- Double arm of a rudder servo; it pulls one of two cables at a time, at 1.96 N·m with 39 N at neutral and up to 54 N at full throw.
- Datum: shaft axis, top of the servo case.
- Shaft: steel spline, 25 teeth, 5.9 mm over the tips and 5.25 at the roots, from 0 to 4.0 mm, with an M3 thread in its end. The arm must fit without play, come off again and clear the case, whose top 4 mm lie within 28 mm of the shaft axis.
- Cable links: M3 screws, 50.8 mm to each side and 5 mm towards the rudder. At least two shorter settings on each side.
- Swing within a 125 mm circle.
- Engine vibration, oil mist.
- 30,000 a year.

At the spline, 1.96 N·m over a mean radius of 2.8 mm is 700 N, or about 33 MPa on 25 flanks some 2.6 mm long between their lead-ins. That is easy for 6061 aluminium, while plastic would creep. The arm is milled from flat bar, broached and anodised.

To take out the play, a 0.5 mm slit runs through the hub between two 5 mm relief holes, and two M2.5 screws close it on the spline. The socket is 3 mm deep, so the shaft's end stops the arm 1 mm above the case. The lock nuts of the links are 4 mm high and hang 3 mm below the case's top, and the screw ends may stand out 1 mm more, but they stay at least 29.6 mm from the shaft axis and so pass outside it.

The blades are 2 mm thick. Even at the relief holes a blade that thin sees only 39 × 37.6 × 7 / 436 = 24 MPa at neutral, and little more at full throw. The thickness is there for the M3 threads. Ribs run from the 6.5 mm hub out along the blades.

Each side has five holes, at 32.8, 38.8, 44.8 (two) and 50.8 mm. Tips of 5 mm radius keep the swing to 112 mm.

The model, in CadQuery:

```python
"""Arm. z = 0 is its underside, 1 mm above the top of the case, and -y points to the rudder.

CASE_H, SHAFT_TOP and ARM_Z are heights above the foot of the case.
"""

import math
import cadquery as cq

SIDES = (-1, 1)
CASE_H = 37.2
SPLINE_TEETH, SPLINE_D, SPLINE_ROOT_D, SPLINE_LAND, SPLINE_L = 25, 5.9, 5.25, 0.12, 4  # Futaba 25T servo spline
SHAFT_TOP = CASE_H + SPLINE_L
ARM_Z, BLADE_T, HUB_T, ARM_CHAMFER = 38.2, 2, 6.5, 0.2
ARM_HALF_W, HUB_HALF_L, BULGE_R, BULGE_BLEND = 7, 10, 10, 6
REACH, TIP_OFFSET, TIP_R, LINK_PITCH, LINK_D, LINK_MOUTH = 50.8, 5, 5, 6, 3, 3.3
LINK_HOLES = [(i * (REACH - k * LINK_PITCH), y) for i in SIDES for k, y in ((3, 0), (2, 0), (1, 0), (1, -TIP_OFFSET), (0, -TIP_OFFSET))]
TAPER_START, STEP_START, STEP_END, OUTLINE_R = 44.3, 38.6, 42.8, 5
ARM_RIB_W, FRONT_RIB_END, BACK_RIB_END, COVE_R, POCKET_R = 1, 24, 42, 3, 2
SLIT_W, SLIT_HOLE_X, SLIT_HOLE_D = 0.5, 13.2, 5
SOCKET_DEPTH = SHAFT_TOP - ARM_Z
SOCKET_MOUTH = 6.1
SOCKET_PLAY = 0.025
CENTRE_HOLE_D = 3.2
CLAMP_X = 5.5
CLAMP_D = 2.5
CLAMP_HOLE = 2.7
CLAMP_HEAD_BORE = 4.7
CLAMP_SEAT_Y = -4


def polar(radius, degrees):
    return radius * math.cos(math.radians(degrees)), radius * math.sin(math.radians(degrees))


def serration(play=0.0):
    """The outline of the output spline, or with play of its socket, with a tooth on +x."""
    pitch, land = 360 / SPLINE_TEETH, math.degrees(SPLINE_LAND / SPLINE_D)
    tip_r, root_r = SPLINE_D / 2 + play, SPLINE_ROOT_D / 2 + play
    tooth = [(root_r, land - pitch / 2), (tip_r, -land), (tip_r, land), (root_r, pitch / 2 - land)]
    points = [polar(r, k * pitch + angle) for k in range(SPLINE_TEETH) for r, angle in tooth]
    return cq.Workplane("XY").polyline(points).close()


def arm_outline():
    """The outline of the arm, as a block of the height of the hub."""
    tip = cq.Vector(REACH, -TIP_OFFSET)
    to_corner = cq.Vector(TAPER_START, ARM_HALF_W) - tip
    touch = math.degrees(math.atan2(to_corner.y, to_corner.x) - math.acos(TIP_R / to_corner.Length))
    tip_start, front = tip + cq.Vector(*polar(TIP_R, touch)), -TIP_OFFSET - TIP_R
    bulge_x = math.sqrt(BULGE_R**2 - ARM_HALF_W**2)
    bulge = (
        cq.Workplane("XY")
        .moveTo(-BULGE_R, 0)
        .threePointArc((0, -BULGE_R), (BULGE_R, 0))
        .close()
        .extrude(HUB_T)
    )
    return (
        cq.Workplane("XY")
        .moveTo(0, ARM_HALF_W)
        .lineTo(TAPER_START, ARM_HALF_W)
        .lineTo(tip_start.x, tip_start.y)
        .threePointArc((REACH + TIP_R, -TIP_OFFSET), (REACH, front))
        .lineTo(STEP_END, front)
        .lineTo(STEP_START, -ARM_HALF_W)
        .lineTo(0, -ARM_HALF_W)
        .close()
        .extrude(HUB_T)
        .mirror("YZ", union=True)
        .union(bulge)
        .edges("|Z")
        .filter(lambda e: round(abs(e.Center().x), 1) in (TAPER_START, STEP_START, STEP_END))
        .fillet(OUTLINE_R)
        .edges("|Z")
        .filter(lambda e: abs(abs(e.Center().x) - bulge_x) < 0.01)
        .fillet(BULGE_BLEND)
    )


def rib_slopes():
    """What is milled away over the blade at +x to slope its front and its back half."""
    far = REACH + 2 * TIP_R

    def profile(end):
        return [(HUB_HALF_L, HUB_T), (end, BLADE_T), (far, BLADE_T), (far, HUB_T)]

    return (
        cq.Workplane("XZ")
        .polyline(profile(FRONT_RIB_END))
        .close()
        .extrude(2 * BULGE_R)
        .polyline(profile(BACK_RIB_END))
        .close()
        .extrude(-2 * BULGE_R)
    )


def blade_pocket():
    """The coved pocket over the blade at +x, square along the front rib."""
    rib_y, far = ARM_HALF_W - ARM_RIB_W, REACH + 2 * TIP_R
    square = (
        cq.Workplane("XY", origin=(HUB_HALF_L + COVE_R + 0.1, -rib_y, BLADE_T))
        .box(far, rib_y, HUB_T, centered=False)
        .edges("|Z")
        .fillet(POCKET_R)
    )
    return (
        cq.Workplane("XY", origin=(HUB_HALF_L, 0, BLADE_T))
        .box(far, 2 * rib_y, HUB_T, centered=(False, True, False))
        .edges("|Z")
        .fillet(COVE_R + 0.01)
        .faces("<Z")
        .edges()
        .fillet(COVE_R)
        .union(square)
    )


outline, slopes, pocket = arm_outline(), rib_slopes(), blade_pocket()
outline_wire = outline.faces("<Z").wires().val()


def on_rim(edge):
    middle = edge.positionAt(0.5)
    foot = cq.Vertex.makeVertex(middle.x, middle.y, 0)
    return abs(edge.tangentAt(0.5).z) < 0.5 and outline_wire.distance(foot) < 0.001


arm = outline.cut(slopes).cut(slopes.mirror("YZ"))
# A chamfer runs round the outline, above and below
arm = arm.edges().filter(on_rim).chamfer(ARM_CHAMFER)
arm = arm.cut(pocket).cut(pocket.mirror("YZ"))
# Linkage holes, tapped M3; the screw of a ball link takes a lock nut under the blade
arm = (
    arm.copyWorkplane(cq.Workplane("XY", origin=(0, 0, BLADE_T)))
    .pushPoints(LINK_HOLES)
    .cskHole(LINK_D, LINK_MOUTH, 90)
)
# Centre screw and spline socket
arm = (
    arm.copyWorkplane(cq.Workplane("XY", origin=(0, 0, HUB_T)))
    .pushPoints([(0, 0)])
    .hole(CENTRE_HOLE_D)
    .cut(serration(SOCKET_PLAY).extrude(SOCKET_DEPTH))
    .cut(cq.Workplane(obj=cq.Solid.makeCone(SOCKET_MOUTH / 2, SOCKET_MOUTH / 2 - 1, 1)))
)
# Clamp: a slit between two relief holes, and two screws across it
clamp_points = [(i * CLAMP_X, 0) for i in SIDES]
arm = (
    arm.copyWorkplane(cq.Workplane("XY", origin=(0, 0, HUB_T)))
    .pushPoints([(i * SLIT_HOLE_X, 0) for i in SIDES])
    .hole(SLIT_HOLE_D)
    .cut(cq.Workplane("XY").box(2 * SLIT_HOLE_X, SLIT_W, HUB_T, centered=(True, True, False)))
    .copyWorkplane(cq.Workplane("XZ", origin=(0, -BULGE_R, HUB_T / 2)))
    .pushPoints(clamp_points)
    .cboreHole(CLAMP_HOLE, CLAMP_HEAD_BORE, BULGE_R + CLAMP_SEAT_Y, BULGE_R)
    .pushPoints(clamp_points)
    .hole(CLAMP_D, 2 * BULGE_R)
)

result = arm
```
